The front window of a furnace pyrometer must stay sealed in use, but be replaceable when scratched. This part retains it.

- The window is quartz, 32 mm across and 2 mm thick. It rests on a metal seat, over an O-ring in a recess of 30 mm outside diameter.
- The aluminium casing in front of the window has an M34 × 0.75 internal thread. It ends 5 mm ahead of the window's front face.
- Light uses the central 25 mm.
- Purge air sweeps inward over the casing's end, and a cloth must reach the glass. Nothing may stand out of the casing.
- The sealed air behind the window warms from 20 to about 50 °C.
- Stray reflections must be kept low.
- It is removed from the front with a simple tool.
- Quantity: 1,000 a year.

The window already has a metal seat that sets the O-ring's squeeze, so the ring need only hold the glass down. Apart from the O-ring's own spring, the push outward is small. Air warmed by 30 K gains about 0.01 MPa, which over a 30 mm circle is 0.01 × 707 = 7 N.

A threaded ring loads the glass evenly round its rim and can be taken out again. It is turned from 6061, like the casing, so both grow alike with heat, and anodised black against reflections.

The 27 mm bore stays outside the 25 mm light path and still overlaps the window by 2.5 mm all round. The length is 4.5 mm, which leaves the ring 0.5 mm below the casing's end, out of the way of air and cloth. Between its end chamfers it has more than four turns of thread.

Two notches, 2 mm wide and 1 mm deep, take a flat spanner from the front.

The part in OpenSCAD (millimetres):

```openscad
// Window ring.

$fn = 96;

EDGE = 0.5; // broken edge
WINDOW_SEAL_D = 27;
WINDOW_M = 34;
RING_L = 4.5;
NOTCH = 2;
NOTCH_H = 1;

thread = WINDOW_M;
bore = WINDOW_SEAL_D;

difference() {
    rotate_extrude()
        polygon([
            [bore / 2, 0],
            [thread / 2 - EDGE, 0],
            [thread / 2, EDGE],
            [thread / 2, RING_L - EDGE],
            [thread / 2 - EDGE, RING_L],
            [bore / 2, RING_L]
        ]);
    translate([0, 0, RING_L]) // spanner notches
        cube([2 * thread, NOTCH, 2 * NOTCH_H], center = true);
}
```
